A robot car's gearmotor, 12 mm wide and 10 mm high, lies flat on a circuit board, and this part holds it there. Take as datum the board's top face, midway between two 2.2 mm holes at y ±9.35 mm: the motor lies along x from −11.8 to 12.2 mm, centred on y = 0, and its open gearbox leaves a gap between two full-width plates from x = 4.0 to 6.5 mm, where nothing inside reaches beyond y ±5.3 mm. The wheel's load lifts the motor with up to 19 N, pressing the wheel on pushes it towards −x with 50 N, and 20,000 pieces a year are needed for dry classrooms.

It is a small bridge over the motor with an ear at each side, moulded in ABS in a plain two-part mould.

The channel is 9.8 mm high and the motor 10 mm. The feet therefore hang 0.2 mm above the board, and the screws pull the roof down onto the motor instead of clamping the feet. The roof is 1.6 mm thick. With 19 N in the middle of a 12.2 mm span it sees about 12 MPa. The side walls are about 1 mm.

Friction alone shouldn't hold 50 N along the shaft. A rib on each inner wall, up to 2.2 mm wide, drops into the 2.5 mm gap between the plates. It overlaps them by at least 0.4 mm, so the ribs bear about 7 MPa.

Each ear has a hexagon pocket, 4.1 mm across flats, for an M2 nut. The pocket stops the nut turning while the screw comes up from below. Pockets and channel open in opposite directions, so the mould needs no slides.

The model, in CadQuery:

```python
"""Motor bracket. z = 0 is at its feet, 0.2 mm above the board's top face; x and y are the brief's."""

import math
import cadquery as cq

DRAFT = 1  # degrees, on moulded walls
RIB_DRAFT = 0.6  # degrees, on ribs and thin walls
ROOT_R = 0.4  # in moulded inside corners
MOTOR_W, MOTOR_H = 12, 10
GEARBOX_L = 9
PLATE_T = 0.8
MID_PLATE = -4.9  # outer face of the middle plate
SHAFT_L = 10
MOTOR_X = 41
WHEEL_X = MOTOR_X + SHAFT_L
M2_HOLE = 2.2
BRACKET_X = 28.8
BRACKET_ENDS = (-5, 6.5)
BRACKET_W, BRACKET_H, BRACKET_EDGE = 14.5, 11.4, 0.8
BRACKET_PLAY, BRACKET_LIFT = 0.2, 0.2  # the feet stand off the board, so that the screws draw the roof onto the motor
KEY_DEPTH, KEY_PLAY = 0.6, 0.15  # ribs between two gearbox plates
EAR_D, EAR_H, EAR_GAP, EAR_FLOOR, EAR_BLEND = 7.4, 3.6, 18.7, 1.6, 1
NUT_POCKET_AF = 4.1


def lean(height, angle=DRAFT):
    return height * math.tan(math.radians(angle))


def row(count, pitch):
    return [(k - (count - 1) / 2) * pitch for k in range(count)]


def bracket_channel():
    """The room for the gearmotor, less the two ribs that key it between its plates."""
    height = MOTOR_H - BRACKET_LIFT
    width = MOTOR_W + BRACKET_PLAY + 2 * lean(height, RIB_DRAFT)
    key_from, key_to = (WHEEL_X - SHAFT_L - BRACKET_X + z for z in (PLATE_T - GEARBOX_L + KEY_PLAY, MID_PLATE - PLATE_T - KEY_PLAY))
    rib_from, rib_to = key_from + lean(height, RIB_DRAFT), key_to - lean(height, RIB_DRAFT)
    end = 1.5 * (BRACKET_ENDS[1] - BRACKET_ENDS[0])
    side = [
        (-end, -width / 2),
        (rib_from, -width / 2),
        (rib_from, -width / 2 + KEY_DEPTH),
        (rib_to, -width / 2 + KEY_DEPTH),
        (rib_to, -width / 2),
        (end, -width / 2),
    ]
    return (
        cq.Workplane("XY")
        .polyline(side + [(x, -y) for x, y in reversed(side)])
        .close()
        .extrude(height, taper=RIB_DRAFT)
        .faces(">Z")
        .edges("|X")
        .filter(lambda edge: edge.Length() > MOTOR_H)
        .fillet(ROOT_R)
    )


wall = BRACKET_W / 2 - lean(EAR_H + EAR_BLEND, RIB_DRAFT) - 0.02
body = (
    cq.Workplane("XY")
    .moveTo(sum(BRACKET_ENDS) / 2, 0)
    .rect(BRACKET_ENDS[1] - BRACKET_ENDS[0], BRACKET_W)
    .extrude(BRACKET_H, taper=RIB_DRAFT)
    .faces(">Z")
    .edges("|X")
    .fillet(BRACKET_EDGE)
)

ear_r = EAR_D / 2
root_x, root_y = ear_r + 1.1 * EAR_BLEND, (BRACKET_W - 0.3) / 2
ears = (
    cq.Workplane("XY")
    .moveTo(root_x, -root_y)
    .lineTo(root_x, root_y)
    .lineTo(ear_r + EAR_BLEND, root_y)
    .tangentArcPoint((ear_r, root_y + EAR_BLEND), relative=False)
    .lineTo(ear_r, EAR_GAP / 2)
    .tangentArcPoint((-ear_r, EAR_GAP / 2), relative=False)
    .lineTo(-ear_r, root_y + EAR_BLEND)
    .tangentArcPoint((-ear_r - EAR_BLEND, root_y), relative=False)
    .lineTo(-root_x, root_y)
    .lineTo(-root_x, -root_y)
    .lineTo(-ear_r - EAR_BLEND, -root_y)
    .tangentArcPoint((-ear_r, -root_y - EAR_BLEND), relative=False)
    .lineTo(-ear_r, -EAR_GAP / 2)
    .tangentArcPoint((ear_r, -EAR_GAP / 2), relative=False)
    .lineTo(ear_r, -root_y - EAR_BLEND)
    .tangentArcPoint((ear_r + EAR_BLEND, -root_y), relative=False)
    .close()
    .extrude(EAR_H, taper=DRAFT)
)

# each ear blends into the wall
blend_y, blend_top = wall + EAR_BLEND, EAR_H + EAR_BLEND
blend_mid = EAR_BLEND * math.sqrt(0.5)
blends = (
    cq.Workplane("YZ")
    .moveTo(-blend_y, EAR_H - EAR_BLEND)
    .lineTo(blend_y, EAR_H - EAR_BLEND)
    .lineTo(blend_y, EAR_H)
    .threePointArc((blend_y - blend_mid, blend_top - blend_mid), (wall, blend_top))
    .lineTo(-wall, blend_top)
    .threePointArc((-blend_y + blend_mid, blend_top - blend_mid), (-blend_y, EAR_H))
    .close()
    .extrude(EAR_D / 2 - 0.2, both=True)
)

bracket = body.union(ears).union(blends).cut(bracket_channel())

pocket_h = EAR_H + EAR_BLEND - EAR_FLOOR
across_corners = 1 / math.cos(math.radians(30))  # of a hexagon 1 across its flats
for y in row(2, EAR_GAP):
    nut_pocket = (  # ISO 4032 M2 nut
        cq.Workplane("XY", origin=(0, y, EAR_FLOOR))
        .polygon(6, NUT_POCKET_AF * across_corners)
        .workplane(offset=pocket_h)
        .polygon(6, (NUT_POCKET_AF + 2 * lean(pocket_h)) * across_corners)
        .loft(ruled=True)
    )
    screw_hole = cq.Workplane("XY", origin=(0, y, 0)).circle(M2_HOLE / 2).extrude(EAR_H)
    bracket = bracket.cut(nut_pocket).cut(screw_hole)

result = bracket
```
